Part: the fixed, toothed half of a prosthetic finger's hinge. Datum: the hinge axis; x toward the fingertip when straight, y toward the palm, z toward the thumb.

A fork swings round it, with a 5.9 mm slot whose floor lies at x = 6. Beyond y = 4.2 that floor stands up to x = 5.2. The axis screw has a 4 mm shoulder on the thumb side and an M3 × 0.35 thread. It must seat in this part.

A 5.5 mm locking pin in the fork slides along x and engages 20° to the palm side. It can lift 0.9 mm. It must hold 5.9 N m against straightening, in steps of 20° or finer over at least 75°, and click freely the other way. Stop the swing at both ends.

Behind, a steel box takes it: a 5.83 mm square pocket, corners 1.1, centred at y = -1.3, mouth at x = -8.2, floor at x = -16. The mouth is 8.8 mm square outside and chamfered 0.6 mm inside. An 8-32 screw reaches in to x = -8.9. The box's mouth can carry the bending. Sweat and tap water. 300 a year.

The teeth set everything. With a rim of 5.9 mm radius the flank works at an arm of about 5.4 mm, so 5.9 N m puts 1.1 kN on one tooth. I expect about 900 MPa at its root, to be tested. That calls for hardened steel: stainless 420 at 50 HRC, milled soft, then hardened and ground.

Six notches stand 17° apart, giving 85°. Each takes nearly 12° of rim, so much finer steps would leave pointed teeth. The flank is hooked by 5° so that load draws the pin in. Each root is a drilled 0.7 mm hole.

The tongue is 5.8 mm thick. Its end face stops the fork 1° past straight, so the first notch carries the load. A heel stops it at 87°, 2° past the last click.

The tenon is 7.5 mm long and stays 0.3 mm off the pocket's floor, so two shoulders seat on the box's mouth. The screw's thread starts 2.1 mm in, which leaves the screw some length to stretch.

The model, in build123d:

```python
"""Ratchet insert."""

import math
from build123d import *

LEAD_IN = 0.3
FLOOR_X = 6  # floor of the slot; the stop past straight bears on it
BRACE_X = 5.2
PIVOT_D = 4
TONGUE = 5.8
BACK_Y = -5.5
SHANK_DEPTH = 8.4
BOX_X, BOX_FLOOR_X = -8.2, -16  # mouth and floor of the mount's box
FOOT_GAP = 0.3  # the foot stays clear of that floor, so that the shoulders seat on the mouth
SHANK_X, FOOT_X = BOX_X, BOX_FLOOR_X + FOOT_GAP  # shoulders and foot; between these the shank is a square tenon
TENON, TENON_R, TENON_ROOT_R = TONGUE, 1.5, 0.5
TENON_STOCK = 0.08  # its corners are milled while all four sides still have this much to be ground
FOOT_STOCK, FOOT_BREAK = 0.8, 0.2  # the foot is faced off past the chamfers of the outline
CORNER_R = 0.8
CLICKS, CLICK_ANGLE = 6, 17
TOOTH_R, FLANK_AT, HOOK = 5.9, 20, 5
FLANK, NOTCH_ANGLE = 0.6, 55  # from the tooth's tip to the middle of the root; between flank and ramp
ROOT_D, ROOT_RELIEF = 0.7, 0.03
OVERRUN = 2  # degrees past the last click, so that the pin drops in before the heel stops the fork
BACK_OVERRUN = 1  # degrees past straight, so that the first notch carries the load and not the stop
HEEL = (4.3, 5.7)  # from and to, across the brace of the fork
CUTTER_R = 2.1  # inside corners left by a 4 mm end mill
FULL_FLEX = (CLICKS - 1) * CLICK_ANGLE + OVERRUN
SHANK_Y = BACK_Y + SHANK_DEPTH / 2
AXIS_THREAD_D = 3
PILOT_DEPTH = 1.2
MOUNT_THREAD_D = 4.166
MOUNT_TAP_DEPTH, MOUNT_DRILL_DEPTH, MOUNT_DRILL_D = 8.1, 11.9, 3.4
FREE_D, FREE_DEPTH = 4.2, 2.1  # the thread starts so deep in the tenon, so that the screw has a length to stretch
DRILL_POINT = 0.3  # length of a 118 degree point, in diameters


def polar(radius, angle, aside=0.0):
    """The point at that radius and angle, moved aside at right angles toward greater angles."""
    return Vector(radius, aside).rotate(Axis.Z, angle)


def first_notch():
    """The middle of the first notch's root, and the points inside it where flank and ramp end."""
    radius = ROOT_D / 2 - ROOT_RELIEF
    root = polar(TOOTH_R, FLANK_AT) + polar(-FLANK, HOOK, radius)
    return root, root + polar(0, HOOK, -radius), root + polar(0, HOOK + NOTCH_ANGLE, radius)


def along_x(profile, y=0.0):
    """A round body about an axis parallel to x, from its (x, radius) corners."""
    with BuildPart() as body:
        with BuildSketch(Plane((0, y, 0))):
            Polygon((profile[0][0], 0), *profile, *([(profile[-1][0], 0)] if profile[-1][1] else []), align=None)
        revolve(axis=Axis((0, y, 0), (1, 0, 0)))
    return body.part


def insert_outline():
    """The ratchet insert before its tenon and its notches are cut."""
    palm_y, foot_x = BACK_Y + SHANK_DEPTH, FOOT_X - FOOT_STOCK
    # End face and heel lie where the fork's floor and brace stand at the two ends of its swing.
    end = polar(FLOOR_X, -BACK_OVERRUN)
    corner = Vector(end.X + (BACK_Y - end.Y) * math.tan(math.radians(BACK_OVERRUN)), BACK_Y)
    heel, heel_edge = (polar(BRACE_X, FULL_FLEX, aside) for aside in HEEL)
    # The rim begins on the tangent from the end face, and ends where the cutter that rolls over the heel meets it.
    centre = TOOTH_R + CUTTER_R
    rim_start = math.degrees(math.acos(TOOTH_R / FLOOR_X)) - BACK_OVERRUN
    rim_end = math.degrees(math.atan2(heel.Y, heel.X) - math.acos((centre ** 2 + heel.length ** 2 - CUTTER_R ** 2) / (2 * centre * heel.length)))
    with BuildSketch() as outline:
        with BuildLine():
            Polyline(heel, heel_edge, (heel_edge.X, palm_y), (foot_x, palm_y), (foot_x, BACK_Y), corner, end, polar(TOOTH_R, rim_start))
            CenterArc((0, 0), TOOTH_R, rim_start, rim_end - rim_start)
            RadiusArc(polar(TOOTH_R, rim_end), heel, CUTTER_R)
        make_face()
        fillet(outline.vertices().sort_by_distance((heel_edge.X, palm_y))[0], CUTTER_R)
        fillet(outline.vertices().sort_by_distance(corner)[0], CORNER_R)
        fillet(outline.vertices().sort_by_distance(heel_edge)[0], CORNER_R / 2)
    return outline.sketch


def tenon_section():
    """The tenon as it is milled, before its sides are ground."""
    with BuildSketch() as section:
        RectangleRounded(TENON + 2 * TENON_STOCK, TONGUE + 2 * TENON_STOCK, TENON_R)
    return section.sketch


root, flank_end, ramp_end = first_notch()
with BuildSketch() as notch:
    Polygon(flank_end, flank_end + polar(4, HOOK), ramp_end + polar(4, HOOK + NOTCH_ANGLE), ramp_end, align=None)
    with Locations(root):
        Circle(ROOT_D / 2)
with BuildPart() as round_tenon:
    with BuildSketch(Plane.YZ.offset(SHANK_X).shift_origin((SHANK_X, SHANK_Y, 0))):
        Rectangle(2 * SHANK_DEPTH, 2 * SHANK_DEPTH)
    extrude(amount=FOOT_X - SHANK_X - 2 * FOOT_STOCK)
    with BuildPart(mode=Mode.SUBTRACT) as tenon:
        with BuildSketch(Plane.YZ.offset(FOOT_X).shift_origin((FOOT_X, SHANK_Y, 0))):
            add(tenon_section())
        extrude(amount=-FOOT_X)
        chamfer(tenon.faces().sort_by(Axis.X)[0].edges(), FOOT_BREAK)
    fillet(round_tenon.faces().sort_by(Axis.X)[-1].inner_wires()[0].edges(), TENON_ROOT_R)
with BuildPart() as insert:
    extrude(insert_outline(), TONGUE / 2, both=True)
    # Pilot and thread for the axis screw
    with Locations((0, 0, TONGUE / 2)):
        Hole(PIVOT_D / 2, PILOT_DEPTH)
    far, _, near = insert.faces().filter_by(Plane.XY).sort_by(Axis.Z)
    chamfer(far.edges() + near.edges(), LEAD_IN)
    Hole(AXIS_THREAD_D / 2)
    # Tenon
    add(round_tenon.part, mode=Mode.SUBTRACT)
    with BuildSketch(Plane.YZ.offset(SHANK_X - TENON_ROOT_R).shift_origin((SHANK_X - TENON_ROOT_R, SHANK_Y, 0))):
        Rectangle(SHANK_DEPTH, 2 * TONGUE)
        Rectangle(TENON, 2 * TONGUE, mode=Mode.SUBTRACT)
    extrude(amount=FOOT_X, mode=Mode.SUBTRACT)
    # Notches
    with BuildSketch():
        with PolarLocations(0, CLICKS, angular_range=CLICKS * CLICK_ANGLE):
            add(notch.sketch)
    extrude(amount=TONGUE, both=True, mode=Mode.SUBTRACT)
    # 8-32 UNC for the mounting screw
    free, tapped, drilled = (FOOT_X + depth for depth in (FREE_DEPTH, MOUNT_TAP_DEPTH, MOUNT_DRILL_DEPTH))
    add(along_x([(FOOT_X, FREE_D / 2), (free, FREE_D / 2), (free, MOUNT_THREAD_D / 2), (tapped, MOUNT_THREAD_D / 2), (tapped, MOUNT_DRILL_D / 2),
                 (drilled, MOUNT_DRILL_D / 2), (drilled + DRILL_POINT * MOUNT_DRILL_D, 0)], SHANK_Y), mode=Mode.SUBTRACT)

result = insert.part
```
